A short motor with a 40 mm hollow shaft needs a front housing for its stator and front bearing. The mounting face is zero and rearward is positive.

- On the machine: a 72.5 mm pilot in a recess 3 mm deep, and four M4 screws on a 90 mm circle at 45°.
- Bearing: 52 mm outside, 7 mm wide, from -1.2 to 5.8 mm; the outer ring is 49.4 mm inside. It takes up to 240 N forward.
- Stator: 85 mm across, from 9.5 to 35.8 mm, bonded in; it reacts 4.4 N m and gives off 33 W. Coil ends reach forward to 5.7 mm, within 82 mm diameter. A 4 mm pin must engage its groove at 90°, which is 2.7 mm wide and 0.5 mm deep.
- Cover: seam at 38.3 mm, 85.06 mm spigot, four M3 screws on a 91.5 mm circle at 45°.
- Bearing and stator must be concentric, as the air gap is 0.5 mm.

Yearly need: 400. Diameter limit: 110 mm.

With the bearing starting ahead of the mounting face, the pilot has to house part of it. I make the pilot 2.5 mm high and bore the seat through the 5 mm floor into it. A lip inside the pilot stops the outer ring and is relieved within 49.6 mm, so it clears the shield. The shaft leaves through a 43 mm hole.

The 90 mm screw circle falls in the side wall, outside the coils. At a case diameter of 98 mm each M4 thread has 2 mm of metal outside it and 1.7 mm toward the coil room. The holes are blind and end 9.1 mm deep, just short of the stator.

Aluminium 6061 carries the heat to the face. It is turned from bar, with stator bore and bearing seat cut in one chucking. The bore is 85.08 mm, with two shallow grooves for epoxy, and a hole in the rim holds the pin.

The part in build123d (millimetres):

```python
"""Hollow cup."""

from math import cos, dist, radians, sin, tan
from types import SimpleNamespace
from build123d import *

STACK_D = 85
STACK_L = 26.3
KEY_DEPTH = 0.5
KEY_ANGLE = 90
POST_H = 4.8
LEAD_D = 2.1  # 18 AWG, insulated with silicone
OVERHANG = 3.28  # at each end of the stack
ROTOR_L = STACK_L + 2 * OVERHANG
MAGNET_L = 29
FLANGE_L = (ROTOR_L - MAGNET_L) / 2  # stops magnets and band, and keeps their field out of the front bearing and the floor
CASE_D = 98
EDGE, LEAD_IN = 0.3, 0.5  # chamfers
BOLTS, BOLT_ANGLE = 4, 45  # both the mounting holes and the cap screws
MOUNT_D, MOUNT_PITCH = 4, 0.7
SINK, DRILL_POINT = 0.2, 140  # a countersink reaches this far beyond its thread
CUP_BORE = STACK_D + 0.08  # room for epoxy
ROOM_D = 82.6  # round the coil ends and the board
STACK_SUNK = 2.5  # the stack's rear face below the cup's rim
GROOVE_W, GROOVE_DEPTH, GROOVES_AT = 2, 0.2, (1, 7.6, 17.6)  # corner relief and two glue grooves, from the shoulder
PIN_D = 4
PIN_HOLE, PIN_DEPTH, PIN_PLAY = 4.05, 11, 0.05  # the pin clocks the stator to the lead slot within 0.15 degrees
PIN_AT = STACK_D / 2 - KEY_DEPTH + PIN_PLAY + PIN_D / 2  # it stands out of the cup's bore into the stack's groove
SCREW_CIRCLE = 91.5
SCREW_TAPPED = 7
SCREW_DRILLED = 9
SCREW_D = 3
SCREW_PITCH = 0.5
BEARING_W = 7
SEAT_PLAY = 0.02  # G6: the front outer ring is bonded in its seat, the rear one slides
SOLID = SimpleNamespace(
    cup_l=42.3, mouth_d=15,
    pilot_d=38.1, pilot_h=1.5, pilot_edge=0.4, mount_circle=66.67,  # NEMA 23: holes on a 47.14 square
    shaft_d=8, shaft_out=21.5, shaft_edge=0.6,
    bearing_d=22, inner_ring_d=12.1, outer_ring_bore=19.2, ball_d=4, front_bearing=2,  # bearing 608
    seat_limits=(0.007, 0.02), journal_limits=(0.001, 0.007),  # G6 and k5
    mount_tapped=6, mount_drilled=7.5,  # blind: too long a screw meets metal, not the coils
    floor=9, relief_d=19.4, relief=0.5,
    shoulder_d=11.5, collar_at=9.5,
    shaft_end=65.5, rear_mouth_d=15,  # the rear stub takes the user's encoder
    encoder_circle=46, encoder_holes=2,  # for the ears of a kit encoder of the HEDS-5500 pattern
    rear_bearing=44, boss_d=32,
    washer_d=21.5, washer_bore=18, washer_t=0.5, washer_free=1, waves=3,  # narrow, to bear on the outer ring: 72 N of preload, against 50 N of rated thrust
    end_float=0.15,  # a blow that overcomes the preload presses the wave washer flat after this
    slot_w=20, slot_at=37,  # through the whole cap
    potting_to=44.5, potting_top=7.5,  # the silicone that shuts the room at the slot's bottom
    lead_toe=10, joint_d=2.6,  # the outer leads run inward at this angle, each in a sleeve this thick
    slot_corner=3,
)
HOLLOW = SimpleNamespace(
    cup_l=38.3, mouth_d=43,
    pilot_d=72.5, pilot_h=2.5, pilot_edge=0.5, mount_circle=90,
    shaft_d=40, shaft_out=8.5, shaft_edge=0.6, shaft_bore=35.5,
    slot_w=8, slot_depth=4.5,
    lead_toe=18, joint_d=LEAD_D,  # the outer leads run inward at this angle, without a sleeve
    row_pitch=2.3, row_dip=10,  # they pass the slot's middle side by side, with 0.4 of silicone or more to each of its walls
    mount_tapped=6.5, mount_drilled=8.5,
    bearing_d=52, inner_ring_d=43.7, outer_ring_bore=49.4, ball_d=3.2, front_bearing=-1.2,  # bearing 6808
    seat_limits=(0.01, 0.029), journal_limits=(0.002, 0.013),  # G6 and k5
    floor=5, relief_d=49.6, relief=0.3,
    shaft_end=47.3, rear_mouth_d=46,
    register_d=37.5, register_l=4,  # H7, for the bonded hub of the user's encoder ring
    encoder_circle=70, encoder_holes=4,  # for the bracket of its read head, which the rear mouth centres
    rear_bearing=40, boss_d=55,
    washer_d=51.5, washer_bore=46, washer_t=0.6, washer_free=1.9, waves=4,  # 140 N of preload, against 100 N of rated thrust
    end_float=0.2,
    bay_w=13, bay_to=46.5, bay_corner=3.5,  # the leads gather in here
)
for motor in (SOLID, HOLLOW):
    motor.stack_rear = motor.cup_l - STACK_SUNK
    motor.stack_front = motor.stack_rear - STACK_L
    motor.rotor_front = motor.stack_front - OVERHANG
    motor.rotor_rear = motor.rotor_front + ROTOR_L
    motor.magnets_at = motor.rotor_front + FLANGE_L
    motor.board_at = motor.stack_rear + POST_H
    motor.washer_at = motor.rear_bearing + BEARING_W
    motor.washer_h = motor.washer_t + motor.end_float
    motor.shim_at = motor.washer_at + motor.washer_h
SOLID_X, SOLID_Y, SOLID_YAW, SOLID_ROLL = -116, 26.5, 6.5, 14
HOLLOW_ROLL = 5
SOLID.place = Pos(SOLID_X, SOLID_Y, CASE_D / 2) * Rot(Z=SOLID_YAW) * Rot(X=-90) * Rot(Z=SOLID_ROLL)
HOLLOW.place = Pos(0, 0, CASE_D / 2) * Rot(X=-90) * Rot(Z=HOLLOW_ROLL)


def polar(r, angle):
    return r * cos(radians(angle)), r * sin(radians(angle))


def chamfered(corners):
    """The points (r, z) of a turned outline; a corner given as (r, z, size) is chamfered."""
    points = []
    for k, (r, z, *size) in enumerate(corners):
        if not size:
            points.append((r, z))
            continue
        for toward in (corners[k - 1], corners[(k + 1) % len(corners)]):
            share = size[0] / dist((r, z), toward[:2])
            points.append((r + (toward[0] - r) * share, z + (toward[1] - z) * share))
    return points


def section(corners):
    """The sketch that is revolved about z."""
    with BuildSketch(Plane.XZ) as sketch:
        Polygon(*chamfered(corners), align=None)
    return sketch.sketch


def tapped_hole(d, pitch, tapped, drilled):
    """The room of a countersunk blind thread that runs from z = 0 toward +z."""
    core = (d - pitch) / 2
    point = core / tan(radians(DRILL_POINT / 2))
    with BuildPart() as hole:
        revolve(section([(0, 0), (d / 2 + SINK, 0), (d / 2, SINK), (d / 2, tapped), (core, tapped), (core, drilled), (0, drilled + point)]), Axis.Z)
    return hole.part


def cup_front(m):
    """Pilot and mounting face, from the shaft's hole to the rim."""
    return [(m.mouth_d / 2, -m.pilot_h), (m.pilot_d / 2, -m.pilot_h, m.pilot_edge), (m.pilot_d / 2, 0), (CASE_D / 2, 0, EDGE)]


def cup_bore(m):
    """Stator bore, shoulder and floor, from the open end inward."""
    return [(CUP_BORE / 2, m.cup_l, LEAD_IN), (CUP_BORE / 2, m.stack_front), (ROOM_D / 2, m.stack_front), (ROOM_D / 2, m.floor)]


def cup_seat(m):
    """Front bearing seat; its lip touches the outer ring only."""
    seat, lip = (m.bearing_d + SEAT_PLAY) / 2, m.front_bearing - m.relief
    return [(seat, m.floor, LEAD_IN), (seat, m.front_bearing), (m.relief_d / 2, m.front_bearing), (m.relief_d / 2, lip), (m.mouth_d / 2, lip)]


m = HOLLOW

with BuildPart() as cup:
    revolve(section([*cup_front(m), (CASE_D / 2, m.cup_l, EDGE), *cup_bore(m), *cup_seat(m)]), Axis.Z)
    for z in GROOVES_AT:
        with Locations((0, 0, m.stack_front + z)):
            Cylinder(CUP_BORE / 2 + GROOVE_DEPTH, GROOVE_W, mode=Mode.SUBTRACT)
    thread = tapped_hole(SCREW_D, SCREW_PITCH, SCREW_TAPPED, SCREW_DRILLED)
    with Locations((0, 0, m.cup_l)), PolarLocations(SCREW_CIRCLE / 2, BOLTS, BOLT_ANGLE):
        add(thread, rotation=(180, 0, 0), mode=Mode.SUBTRACT)
    thread = tapped_hole(MOUNT_D, MOUNT_PITCH, m.mount_tapped, m.mount_drilled)
    with PolarLocations(m.mount_circle / 2, BOLTS, BOLT_ANGLE):
        add(thread, mode=Mode.SUBTRACT)
    with Locations((*polar(PIN_AT, KEY_ANGLE), m.cup_l)):
        CounterSinkHole(PIN_HOLE / 2, PIN_HOLE / 2 + EDGE, PIN_DEPTH, 90)

result = cup.part
```
